The power and audio boards of a monitor lie flat at the bottom of its chassis, and this part carries them: about 2 kg in all. Positions are from the tube's axis and the front plane. It fits between two upright steel sides whose inner faces are at x = ±205. Their M4 screws come from outside at z = −204, at depths of 235, 321 and 407 mm.

The boards need M3 fixings at x = −175, −109, −88, 40 and 168, each at depths of 233 and 409 mm. Their undersides are at z = −208, with at least 6 mm of air below for solder joints. The room ends at the rear cover's floor, z = −222, at 206 mm depth in front and at the lower rear panel's flange, 433 mm deep. Make 20,000 a year, without welding.

With 2 kg spread over a 410 mm span, a flat sheet would sag, so the edges are turned up. The tray is 1.2 mm galvanised steel, blanked and bent on all four sides into rims 20 mm high. The front and rear rims alone keep the stress low: 20 N × 410 / 8 = 1,025 N·mm on 160 mm³ gives about 6 MPa.

The rims stop 3 mm short of the corners, so the bends don't meet and nothing has to be welded. The tray runs from 212 to 430 mm depth, 3 mm clear of the rear panel's flange, with its underside at z = −216.

Each side rim has three 5.4 mm holes for pressed-in M4 nuts, so the sides are screwed on from outside without a spanner. The floor has ten 4.2 mm holes for pressed-in standoffs, 8 mm long and flush below. They hold the boards 6.8 mm above the sheet.

CAD program (OpenSCAD, mm):

```openscad
// Chassis tray.

$fn = 96;

SHEET = 1.2;  // thickness and bend radius
SHEET_CORNER = 3;  // corners of the blanks
SIDE_XS = [262, 205, 180];  // edge of the front flange, web, edge of the rear flange
TRAY_Z = -216;
TRAY_YS = [212, 430];
TRAY_RIM = 20;
TRAY_GAP = 3;
TRAY_SCREW_YS = [235, 321, 407];
TRAY_SCREW_Z = -204;
STANDOFF_D = 4.2;
CLINCH_D = 5.4;
POWER_HOLES = [for (u = [-128, 0, 128], v = [-88, 88]) [u, v]];
AUDIO_HOLES = [for (u = [-33, 33], v = [-88, 88]) [u, v]];
POWER_X = 40;
AUDIO_X = -142;
BOARDS_Y = 321;

eps = 0.1;

x = SIDE_XS[1] - SHEET / 2;
y0 = TRAY_YS[0] + SHEET / 2;
y1 = TRAY_YS[1] - SHEET / 2;

function arc(center, r, start) =
    let (steps = $fn / 4)
    [for (i = [0 : steps]) let (a = start + 90 * i / steps) center + r * [cos(a), sin(a)]];

// Rectangle standing on the X axis, with its two lower corners rounded.
module trough(width, height, r) {
    polygon(concat(
        [[width / 2, height], [-width / 2, height]],
        arc([-width / 2 + r, r], r, 180),
        arc([width / 2 - r, r], r, 270)
    ));
}

// Sheet bent up at both ends of its width, at an inner radius of its thickness, standing on the XY plane.
module folded(width, length) {
    intersection() {
        rotate([90, 0, 0])
            linear_extrude(length + 2 * eps, center = true)
                difference() {
                    trough(width, TRAY_RIM + eps, 2 * SHEET);
                    translate([0, SHEET])
                        trough(width - 2 * SHEET, TRAY_RIM, SHEET);
                }
        // length of the sheet, with the upper corners of the flanges rounded
        rotate([90, 0, 90])
            linear_extrude(width + 2 * eps, center = true)
                translate([0, TRAY_RIM])
                    rotate(180)
                        trough(length, TRAY_RIM + eps, SHEET_CORNER);
    }
}

module tray() {
    translate([0, (y0 + y1) / 2, TRAY_Z]) {
        // sides
        folded(2 * SIDE_XS[1], y1 - y0 - 2 * TRAY_GAP);
        // ends
        rotate([0, 0, 90])
            folded(TRAY_YS[1] - TRAY_YS[0], 2 * (x - TRAY_GAP));
    }
}

module standoff_holes() {
    for (board = [[POWER_X, POWER_HOLES], [AUDIO_X, AUDIO_HOLES]], p = board[1])
        translate([board[0] + p[0], BOARDS_Y + p[1], TRAY_Z - eps])
            cylinder(d = STANDOFF_D, h = SHEET + 2 * eps);
}

module screw_holes() {
    for (y = TRAY_SCREW_YS)
        translate([0, y, TRAY_SCREW_Z])
            rotate([0, 90, 0])
                cylinder(d = CLINCH_D, h = 2 * (SIDE_XS[1] + eps), center = true);
}

difference() {
    tray();
    standoff_holes();
    screw_holes();
}
```
